This rod carries the clutch pedal's push, up to 840 N, into a hydraulic piston, and holds against a 200 N pull. All distances run back from the centre of its front end, which swivels in a 12 mm spherical socket and is kept there by a washer with a 10 mm hole lying from 3.1 to 4.6 mm; over the 28 mm stroke the rod moves away from that washer, and it must still swing 2° each way at the end. A rubber boot's 6.8 mm lip wipes it at 11.6 mm at rest and 39.6 mm at full stroke, and the pedal's sleeve, tapped M8 x 1.25 for 20.5 mm, has its mouth at 63.1 mm, adjustable by 5 mm each way behind a 5 mm lock nut. It works in a car's cabin, and 30,000 a year are needed.

A ball on a threaded shank is a cold header's part. I use 23MnB4 wire, head the ball in two blows, roll the thread, harden to class 8.8 and zinc plate.

The 11.8 mm ball turns in the 12 mm socket and overlaps the washer's hole by 0.9 mm a side. The shank is 7.2 mm, the pitch diameter of M8, so the thread rolls up from it with no turning. In the 10 mm hole that leaves 1.4 mm a side. At full stroke the washer's far face is 32.6 mm from the ball's centre, so the rod swings 2.4°.

The tip lies 76.6 mm back. That puts 13.5 mm of thread in the sleeve at mid-setting, 8.5 mm at the longest and 18.5 mm at the shortest, inside the tapped depth. The thread is 37 mm long and ends 39.6 mm from the ball, just where the boot's lip arrives at full stroke, so the lip stays on smooth shank. At the thread's root, 840 N makes about 26 MPa.

The part in FreeCAD (millimetres):

```python
"""Pushrod."""

import FreeCAD as App
import Part
from FreeCAD import Vector
from math import sqrt

RING_X = -42
RING_T = 1
ROD_THREAD = 8
ROD_D = 7.2
ROD_THREAD_L = 37
ROD_TIP, BALL_D = -113, 11.8
STOP_HOLE = 10
STOP_T = 1.5
STOP_X = RING_X + RING_T
BALL_X = STOP_X + STOP_T + sqrt(BALL_D**2 - STOP_HOLE**2) / 2

tip = Vector(0, 0, ROD_TIP - BALL_X)

ball = Part.makeSphere(BALL_D / 2)
shank = Part.makeCylinder(ROD_D / 2, BALL_X - ROD_TIP, tip)
thread = Part.makeCylinder(ROD_THREAD / 2, ROD_THREAD_L, tip)

result = ball.fuse(shank).fuse(thread).removeSplitter()
Part.show(result)
```
